A mower's blade motor rides up and down on two rods, driven by a screw. This frame stands over it and holds the tops of everything. Origin on the disc's axis; z = 0 at the chassis bosses; mm.

- Feet: 4.2 tapping screws at (−61, ±48), (52, ±46).
- Rods, 8 across, ending at z = 69: (−43.9, −19.5) and (0, 48).
- Screw at (−48, 0): its 685 bearing (11 x 5) has its top at z = 67.7, needs 0.3 end play and must slide in. It pushes up with 250 N at most.
- Gearmotor at (−78, 0), 25 across, hanging from z = 63: 7 mm pilot, M3 screws at y = ±8.5. Its lead leaves low, toward +y.
- Gears turn above z = 69.5; the lid is at z = 77.5.
- Sensor board at z = 68: screw (35, 15.6), pin (41.2, −6.2).
- The carriage, x −61 to 52 and y −42 to 58, stops against z = 63 with its bosses round the rods. Its plate's top is then at z = 55; besides those bosses, only the screw's nut at (−48, 0) and a magnet's boss at (44, 0) stand above it. The blade motor's lead needs a way up.

Dry inside; 40,000 a year.

Five things must keep their places over one another, so I make one moulding: a box open below, in PA6 with 30% glass for stiffness. Walls are 2.5 mm and the roof 3 mm. The roof's underside lies at z = 63, so it is both the gearmotor's seat and the carriage's upper stop.

The bearing slides into a seat 11.04 mm across with a lead-in, so fitting the frame puts no press load through the balls. The seat ends at z = 68, which gives the 0.3 mm of play. A 1.2 mm lip above takes the thrust: 250 / (π x 11 x 1.2) = 6 MPa. The boss ends 0.3 mm under the gear.

One rod has a round hole of 8.1 mm. The other has a slot, 8.25 x 10, that points at the first, so an error in their spacing does not bind. The slot is blind, and its ceiling lies at z = 70, 1 mm above the rod's end: with a ceiling at z = 69, a rod slightly too long would hold the frame off its bosses. 2 mm of the boss remain above the slot.

A 50 x 30 window in the roof passes the blade motor's lead, and a notch at the foot passes the gearmotor's. Four ears take the screws from above.

CAD program (CadQuery, mm):

```python
"""Lift frame, drawn from the mower's origin: the disc's axis is at x = 231, y = -95, and the brief's z = 0 is z = 166 here."""

import math
import cadquery as cq

WALL = 3
DRAFT = math.tan(math.radians(1))
CLEAR = 4.8
SMALL_BOSS = 6
SMALL_PILOT = 2.3
FLOOR_Z = 152
CASE_WALL = 3.5
DECK_Z = FLOOR_Z + CASE_WALL
DISC_AT = (231, -95)
ROD_R = 48
ROD_D = 8
ROD_L = 80
BUSH_Z = (211, 229)
ROD_SLOT = (8.25, 10, 2)
SCREW_AT, GEARMOTOR_AT, HOME_AT = (DISC_AT[0] - ROD_R, DISC_AT[1]), (DISC_AT[0] - ROD_R - 30, DISC_AT[1]), (DISC_AT[0] + 44, DISC_AT[1])
ROD_TURNS = (204, 90)
ROD_Z = DECK_Z - 0.5
GEAR_Z = 235.5
FRAME_PLAN = [(134, -108, 10), (206, -158, 14), (256, -158, 14), (290, -118, 10), (290, -72, 10), (256, -32, 14), (206, -32, 14), (134, -82, 10)]
FRAME_FEET, FRAME_FOOT_Z = [((170, -143), 55), ((283, -141), 140), ((283, -49), -140), ((170, -47), -55)], 166
LIFT_BEARING = (5, 11, 5)  # 685
LIFT_SEAT_R, LIFT_SEAT_CHAMFER = LIFT_BEARING[1] / 2 + 0.02, 0.5  # the bearing's outer ring slides into the frame, so that no press works through the balls
HALL_SCREW = (18, 0)
HALL_PIN = (-4, 5.5)
HALL_Z = 234
HALL_PLACE = cq.Location((*HOME_AT, HALL_Z), (0, 0, 120))


def outline(corners, z, inset=0.0):
    """A closed wire through convex, counterclockwise corners (x, y, radius), moved inward by inset."""
    points, ends = [cq.Vector(x, y, z) for x, y, _ in corners], []
    for k, (here, (_, _, r)) in enumerate(zip(points, corners)):
        a, b = (here - points[k - 1]).normalized(), (points[(k + 1) % len(points)] - here).normalized()
        here = here + cq.Vector(-a.y - b.y, a.x + b.x, 0) * (inset / (1 + a.dot(b)))
        reach = (r - inset) * math.tan(a.getAngle(b) / 2)
        ends.append((here - a * reach, a, here + b * reach))
    edges = []
    for (start, way, end), following in zip(ends, ends[1:] + ends[:1]):
        edges.append(cq.Edge.makeTangentArc(start, way, end))
        edges.append(cq.Edge.makeLine(end, following[0]))
    return cq.Wire.assembleEdges(edges)


def tapered(corners, root, tip, inset=0.0, slope=DRAFT):
    """An outline that narrows with its draft from the height root to the height tip."""
    wires = [outline(corners, root, inset), outline(corners, tip, inset + abs(tip - root) * slope)]
    return cq.Workplane(obj=cq.Solid.makeLoft(wires, True))


def turned(profile, x, y):
    """A solid of revolution through (radius, height), standing at x, y."""
    return cq.Workplane("XZ", origin=(x, y, 0)).polyline(profile).close().revolve(360, (0, 0, 0), (0, 1, 0))


def post(x, y, d, tip, root):
    """A boss or core pin, d across at its tip, that widens with its draft toward its root."""
    return turned([(0, tip), (d / 2, tip), (d / 2 + abs(root - tip) * DRAFT, root), (0, root)], x, y)


def pilot(x, y, mouth, floor, d):
    """The cored hole of a thread-forming screw, d across at its mouth."""
    out = math.copysign(0.2, mouth - floor)
    return turned([(0, floor), (d / 2 - abs(mouth - floor) * DRAFT * 0.6, floor), (d / 2, mouth + out), (0, mouth + out)], x, y)


def ear(at, way, reach, radius):
    """A lug round a screw, which runs reach toward its wall."""
    return (
        cq.Workplane("XY")
        .polyline([(-radius, -radius), (reach, -radius - 2), (reach, radius + 2), (-radius, radius)])
        .close()
        .extrude(WALL)
        .edges("|Z and <X")
        .fillet(radius - 0.3)
        .rotate((0, 0, 0), (0, 0, 1), way)
        .translate((*at, FRAME_FOOT_Z))
    )


def toward(at, way, reach):
    return at[0] + reach * math.cos(math.radians(way)), at[1] + reach * math.sin(math.radians(way))


RODS = [toward(DISC_AT, turn, ROD_R) for turn in ROD_TURNS]
SLOT_TURN = sum(ROD_TURNS) / 2 - 180  # the second rod's slot points at the first
FRAME_TOP_Z = BUSH_Z[1] + WALL
GEARMOTOR_SCREWS = [(GEARMOTOR_AT[0], GEARMOTOR_AT[1] + side * 8.5) for side in (-1, 1)]


def lead_notch():
    """The way of the gearmotor's lead."""
    height = 14
    inset = height * 5 * DRAFT
    return (
        cq.Workplane("XY", origin=(GEARMOTOR_AT[0], GEARMOTOR_AT[1] + 26, FRAME_FOOT_Z - 1))
        .rect(12, 26)
        .workplane(offset=height)
        .rect(12 - 2 * inset, 26 - 2 * inset)
        .loft(ruled=True)
    )


def make_lift_frame():
    """Holds the tops of rods and lead screw, the gearmotor and the home sensor."""
    under = BUSH_Z[1]
    screw = (HALL_PLACE * cq.Location((*HALL_SCREW, 0))).toTuple()[0][:2]
    pin = (HALL_PLACE * cq.Location((*HALL_PIN, 0))).toTuple()[0][:2]

    frame = tapered(FRAME_PLAN, FRAME_FOOT_Z, FRAME_TOP_Z)
    for at, way in FRAME_FEET:
        frame = frame.union(ear(at, way, 11, 6), clean=False)
    for at, d, top in [
        (RODS[0], ROD_D + 6, GEAR_Z - 0.3),
        (RODS[1], ROD_D + 6, under + 9),
        (SCREW_AT, 16, GEAR_Z - 0.3),
        (screw, SMALL_BOSS, HALL_Z),
        (pin, 3.8, HALL_Z),
    ]:
        frame = frame.union(post(*at, d, top, under + 1), clean=False)
    frame = frame.union(post(*pin, 1.9, HALL_Z + 2, HALL_Z - 1), clean=False)

    frame = frame.cut(tapered(FRAME_PLAN, FRAME_FOOT_Z - 1, under, 2.5), clean=False)
    frame = frame.cut(lead_notch(), clean=False)
    frame = frame.union(post(*screw, SMALL_BOSS, under - 5.5, under + 1), clean=False)

    length, width, r = ROD_SLOT
    slot_plan = [(-length / 2, -width / 2, r), (length / 2, -width / 2, r), (length / 2, width / 2, r), (-length / 2, width / 2, r)]
    slot = (
        tapered(slot_plan, under - 1, ROD_Z + ROD_L + 1, -0.08, DRAFT * 0.6)  # the blind slot leaves 1 mm over its rod
        .rotate((0, 0, 0), (0, 0, 1), SLOT_TURN)
        .translate((*RODS[1], 0))
    )
    seat = turned(
        [
            (0, under - 1),
            (LIFT_SEAT_R + LIFT_SEAT_CHAMFER + 1, under - 1),
            (LIFT_SEAT_R, under + LIFT_SEAT_CHAMFER),
            (LIFT_SEAT_R, under + 5),
            (4.4, under + 5),
            (4.4, under + 8),
            (0, under + 8),
        ],
        *SCREW_AT,
    )
    below = cq.Workplane("XY", origin=(0, 0, under - 1))
    window = (
        cq.Workplane("XY", origin=(DISC_AT[0] + 3, DISC_AT[1] - 6, under - 1))
        .rect(50, 30)
        .extrude(5)
        .edges("|Z")
        .fillet(12)
    )
    holes = [
        below.pushPoints([RODS[0]]).circle((ROD_D + 0.1) / 2).extrude(GEAR_Z - under + 1, combine=False),
        slot,
        *(post(*at, CLEAR, FRAME_FOOT_Z + 4, FRAME_FOOT_Z - 1) for at, _ in FRAME_FEET),
        seat,
        below.pushPoints([GEARMOTOR_AT]).circle(7.1 / 2).extrude(5, combine=False),
        below.pushPoints(GEARMOTOR_SCREWS).circle(3.4 / 2).extrude(5, combine=False),
        window,
        pilot(*screw, HALL_Z, HALL_Z - 8.5, SMALL_PILOT),
    ]
    for hole in holes:
        frame = frame.cut(hole, clean=False)
    return frame


result = make_lift_frame()
```
